Job: carry the motor driver and a row of relays on each side of a robot's base, upright between two frame posts. Datum: the middle of the panel's place, x along the robot, y up. The posts are 30 mm slotted profile, centred at x = ±160, with M6 slot nuts at y = ±35. The driver's flange runs from x = −140 to −10, with M4 screws at −134 and −16. A 158 mm mounting rail is centred at x = 70, with M4 screws at 10 and 130. All four screws lie at y = 0 and go in from outside; the back cannot be reached once the panel is up. The heavier side carries 1.3 kg, standing out up to 100 mm. A cable duct lies below y = −52 and a frame rail above y = 55. The robot crosses small sills indoors. We need 80 a year, two per robot, and one design should serve left and right.

The devices' weight acts in the plane of the panel, which is its stiff direction. Their centre stands about 50 mm out, which twists the panel by only 1.3 × 9.81 × 0.05 = 0.6 N m, so a flat 2 mm sheet is enough. It is laser-cut from aluminium 5052 and needs no bends.

At 350 mm long it ends flush with the posts' outer edges. At 100 mm high it leaves 2 mm to the duct and 5 mm to the rail above. Four 6.6 mm holes take the post screws.

The M4 screws need threads that stay put, because nobody can hold a nut behind the panel. Four 5.4 mm holes take clinch nuts, pressed in from the back before the panel is fitted.

The device holes all lie on the mid-height line and the post holes lie evenly above and below it. Turned upside down, the same panel therefore fits the other side with its nuts still inward. The sheet stays bare, since it is hidden and dry.

CAD program (build123d, mm):

```python
"""Side panel."""

from collections import namedtuple
from build123d import *

POST_Y = 160
CLEAR = {3: 3.4, 4: 4.5, 5: 5.5, 6: 6.6, 8: 9}  # clearance holes
CLINCH = {4: (5.4, 7.9, 2), 5: (6.4, 8.7, 2), 6: (8.7, 11, 4)}  # shank, body, height
SHEET_T = 2
Unit = namedtuple("Unit", "at size bolts bolt")  # a flanged case: its middle, its sizes, its screws from the middle
DRIVER = Unit((-75, 0), (104, 75, 33), [(-59, 0), (59, 0)], 4)
PANEL_SIZE = (350, 100)
PANEL_BOLT_Z = 35
DIN_Y = 70
DIN_BOLTS = 120
SIDES = (1, -1)


def fourfold(x, y):
    return [(sx * x, sy * y) for sx in SIDES for sy in SIDES]


def unit_bolts(unit):
    return [(unit.at[0] + x, unit.at[1] + y) for x, y in unit.bolts]


PANEL_NUTS = unit_bolts(DRIVER) + [(DIN_Y + s * DIN_BOLTS / 2, 0) for s in SIDES]

with BuildPart() as panel:
    with BuildSketch():
        RectangleRounded(*PANEL_SIZE, 5)
        with Locations(fourfold(POST_Y, PANEL_BOLT_Z)):
            Circle(CLEAR[6] / 2, mode=Mode.SUBTRACT)
        with Locations(PANEL_NUTS):
            Circle(CLINCH[4][0] / 2, mode=Mode.SUBTRACT)
    extrude(amount=SHEET_T)

result = panel.part
```
